As a circuit breaker's body is cranked forward out of its cradle, a feeler under it rides over a fixed ramp and trips the breaker; 2,000 ramps a year are wanted, greased, indoors. With y from the cradle's front edge and z from the shelf, the feeler's toe, 3 mm thick and rounded at 2 mm, hangs at y 80.5, z 35.3 when connected, trips at 2.8 mm of lift and can rise 5 mm. It must trip before 6.3 mm of travel, where the plug contacts lose grip, hang free at 40 and 52 mm (test and disconnected), and be up again from 62 to 68 mm; the floor, at z 6, has M4 threads 14.3 mm left of the toe's plane at y 54 and 70, a rack runs 4.7 mm to its right, and a front angle stands at y 14 to 17, up to z 34.

The timing of the trip lies in the top edge of one upright plate, so I cut it by laser from 3 mm galvanised steel and bend its foot to the left, away from the rack.

The edge starts at z 34, 1.3 mm under the toe, and climbs 6 mm in 8 mm. The toe begins to rise after 0.6 mm and reaches 2.8 mm of lift at 4.3 mm of travel, 2 mm before the contacts lose grip. The crest at z 40 lifts it 4.7 mm, within its 5 mm.

From y 42 to 27 the edge is back at z 34, so the toe hangs free in both the test and the disconnected position. A second crest, from y 19 to 12, lifts it again as the body leaves. That crest lies partly above the front angle, so the plate ends in a nose that passes 0.4 mm over it.

The part in OpenSCAD (millimetres):

```openscad
// Interlock ramp. Lifts the feeler between the connected and the test position, and again as the body leaves on its rails.
// A closed breaker trips 4.3 mm out of the connected position, 2 mm before the plug contacts begin to lose grip.
// x counts from the cradle's middle, to the right; the toe's plane lies at x -1.7.

$fn = 96;
eps = 0.01;

function polar(centre, r, angle) = centre + r * [cos(angle), sin(angle)];

function arc(centre, r, from, to, steps = $fn / 4) =
    [for (k = [0:steps]) polar(centre, r, from + (to - from) * k / steps)];

SHEET = 3;  // steel plates, and their inner bend radius
CLEAR = 4.5;  // M4 clearance holes
POLE_PITCH = 70;
MID = POLE_PITCH / 2;  // middle of fascia, beam and mechanism
FLOOR_Z = 2 * SHEET;
ANGLE_Y = 14;
ANGLE_H = 34;
SCREW_PITCH = 1.75;
CROSS_SHAFT = [130, 23];
// connected, arm and link lie in line: a fault's 10 kN put no torque on the drive
RACKING_ARM = 33;
RACKING_LINK = 45;
LINK_STUD_Z = 46;
DEAD_CENTRE = asin((LINK_STUD_Z - CROSS_SHAFT[1]) / (RACKING_ARM + RACKING_LINK));
LINK_STUD = polar(CROSS_SHAFT, RACKING_ARM + RACKING_LINK, DEAD_CENTRE);
RACK_MODULE = 1.25;
RACK_PINION_TEETH = 18;
RACK_PINION_R = RACK_MODULE * RACK_PINION_TEETH / 2;
CRANK_TURN = 13 * 360;
NUT_TRAVEL = SCREW_PITCH * CRANK_TURN / 360;
CROSS_SWING = NUT_TRAVEL / RACK_PINION_R * 180 / PI;
ARM_PIN_OUT = polar(CROSS_SHAFT, RACKING_ARM, DEAD_CENTRE + CROSS_SWING);
RACK_TRAVEL = LINK_STUD[0] - ARM_PIN_OUT[0] - sqrt(pow(RACKING_LINK, 2) - pow(ARM_PIN_OUT[1] - LINK_STUD_Z, 2));
FRAME_GAP = 64;
FRAME_X = MID - FRAME_GAP / 2 - SHEET;  // outer face
FEELER_TOE = [81, 35];
FEELER_LIFT = 5;
FEELER_X = FRAME_X - 1.7;
RAMP_SCREWS = [[-16, 54], [-16, 70]];
// the nose reaches over the front angle
front = 42;
back = 81;
nose = 6;
chin = ANGLE_H + 0.4;

x = FEELER_X;
low = FEELER_TOE[1] - 1;
high = FEELER_TOE[1] + FEELER_LIFT;
out = round(back - RACK_TRAVEL - 2);
behind_angle = ANGLE_Y + SHEET + 0.6;
waist = low - 10;
foot = 22;
nose_r = 0.5;
waist_r = 3;

// The bent strip's section in (x, z); its upright runs 1 mm into the ramp plate.
module foot_section() {
    bend = [x - SHEET / 2 - SHEET, FLOOR_Z + 2 * SHEET];
    polygon(concat(
        [[x + SHEET / 2, waist + 1], [x - SHEET / 2, waist + 1]],
        arc(bend, SHEET, 0, -90),
        [[x - foot, FLOOR_Z + SHEET], [x - foot, FLOOR_Z]],
        arc(bend, 2 * SHEET, -90, 0)
    ));
}

// The ramp plate's outline in (y, z).
module ramp_outline() {
    polygon(concat(
        [[back, waist], [back, low], [back - 8, high], [front + 8, high], [front, low],
         [out, low], [out - 8, high], [nose + 6, high], [nose, chin + 1], [nose, chin]],
        arc([behind_angle - nose_r, chin - nose_r], nose_r, 90, 0),
        arc([behind_angle + waist_r, waist + waist_r], waist_r, 180, 270)
    ));
}

difference() {
    union() {
        translate([0, back, 0])
            rotate([90, 0, 0])
                linear_extrude(height = back - front)
                    foot_section();
        translate([x - SHEET / 2, 0, 0])
            rotate([90, 0, 90])
                linear_extrude(height = SHEET)
                    ramp_outline();
    }
    for (screw = RAMP_SCREWS)
        translate([screw[0], screw[1], FLOOR_Z - eps])
            cylinder(d = CLEAR, h = SHEET + 2 * eps);
}
```
